The radio transmitter needs a place on the tiller where it hangs within reach and lifts out with one hand.

Measure from the tiller plate's rear face, from the centre plane, and upward from the tiller tube's centreline.
- The plate has two M6 threads, 36 mm left and right, 70 mm up.
- The transmitter's body should hang 6 to 69 mm behind the face and 58 to 163 mm to the left. Above it is a wider shoulder, 80 × 120 mm, whose underside belongs at 125 mm.
- A neck strap hangs from the body's underside.
- The tiller head below reaches up to 50 mm.

Transmitter and strap weigh 0.94 kg, and the machine jolts over rough ground in the rain. One per robot, 60 a year.

The shoulder is the natural thing to hang the transmitter by, so the holder is a hook-shaped strip on edge, whose top edges carry it at 125 mm. Nothing closes the bottom, and the strap hangs through.

It is laser-cut from 4 mm S355, folded twice and zinc-plated. The long leg is 220 mm and lies on the tiller plate, with two 6.6 mm holes for the M6 screws. The end is 75 mm deep, and a 60 mm lip returns along the rear of the body.

Inside, the legs stand 67 mm apart. That leaves 2 mm on each side of the 63 mm body, and 3 mm at the end: enough to drop it in without aiming, and little enough to stop it swinging. The strip is 70 mm high, from 55 to 125 mm, so it clears the tiller head by 5 mm.

The folded strip alone is open toward the tiller: a jolt or a side slope can slide the transmitter that way, and after 53 mm its body is past the lip and it falls. So a stop stands there: a 4 mm S355 tab, 30 mm deep and 70 mm high, welded upright to the rear of the long leg before plating, from 51 to 55 mm left of the centre plane. That leaves the body 3 mm on this side too.

The model, in build123d:

```python
"""Remote holder. A cradle for the radio remote, left of the tiller; its long leg lies on the tiller plate."""

import math
from build123d import *

HOLDER_BOLTS = [(-36, 70), (36, 70)]
HOLDER_T = 4
STOP_Y, STOP_DEPTH = -55, 30  # a welded tab keeps the remote from sliding toward the tiller and off the lip
CLEAR = {4: 4.5, 5: 5.5, 6: 6.6, 8: 9, 10: 11, 12: 13.5}
X = Vector(1, 0, 0)
Z = Vector(0, 0, 1)
LOW = (Align.CENTER, Align.CENTER, Align.MIN)


def outline(*corners):
    """A face inside corners given anticlockwise: (x, y), (x, y, fillet radius) or (x, y, radius, "arc") for an arc round that point."""
    centres = [Vector(c[:2]) for c in corners]
    radii = [c[2] if len(c) == 4 else 0 for c in corners]
    runs = []
    for k in range(len(corners)):
        a, b, ra, rb = centres[k - 1], centres[k], radii[k - 1], radii[k]
        way = (b - a).normalized().rotate(Axis.Z, math.degrees(math.asin((ra - rb) / (b - a).length)))
        runs.append([a + way.cross(Z) * ra, b + way.cross(Z) * rb, way])
    for corner, before, after in zip(corners, runs, runs[1:] + runs[:1]):
        if len(corner) == 3:
            cut = corner[2] * math.tan(math.radians(before[2].get_angle(after[2])) / 2)
            before[1], after[0] = before[1] - before[2] * cut, after[0] + after[2] * cut
    with BuildSketch() as face:
        with BuildLine():
            for corner, before, after in zip(corners, runs, runs[1:] + runs[:1]):
                Line(*before[:2])
                if len(corner) > 2:
                    TangentArc(before[1], after[0], tangent=before[2])
        make_face()
    return face.sketch


def strip(points, t, r):
    """The section of a bent sheet that lies left of these points; a third number is that bend's own inside radius."""
    spots = [Vector(p[:2]) for p in points]
    ways = [(b - a).normalized() for a, b in zip(spots, spots[1:])]
    near, far = [], []
    for point, spot, a, b in zip(points, spots, ways[:1] + ways, ways + ways[-1:]):
        other, turn = spot + Z.cross(a + b) * (t / (1 + a.dot(b))), a.cross(b).Z
        inside = point[2] if len(point) > 2 else r
        radii = [(), ()] if abs(turn) < 1e-6 else [(inside + t,), (inside,)][:: 1 if turn > 0 else -1]
        near.append((spot.X, spot.Y, *radii[0]))
        far.append((other.X, other.Y, *radii[1]))
    return outline(*near, *far[::-1])


def axis(point, way, across=None):
    """The place at a point whose z runs this way."""
    return Location(Plane(point, x_dir=across, z_dir=way))


def rod(d, start, way, length, mode=Mode.ADD):
    """Adds a round bar to the part being built."""
    with Locations(axis(start, way)):
        Cylinder(d / 2, length, align=LOW, mode=mode)


def drill(d, start, way, depth):
    rod(d, start, way, depth, Mode.SUBTRACT)


with BuildPart() as holder:
    extrude(Pos(0, 0, 55) * strip([(0, 50), (0, -170), (75, -170), (75, -110)], HOLDER_T, 6), 70, dir=Z)
    near, far = HOLDER_T, HOLDER_T + STOP_DEPTH
    extrude(Pos(0, 0, 55) * outline((near, STOP_Y), (far, STOP_Y), (far, STOP_Y + HOLDER_T), (near, STOP_Y + HOLDER_T)), 70, dir=Z)
    for y, z in HOLDER_BOLTS:
        drill(CLEAR[6], (0, y, z), X, HOLDER_T)

result = holder.part
```
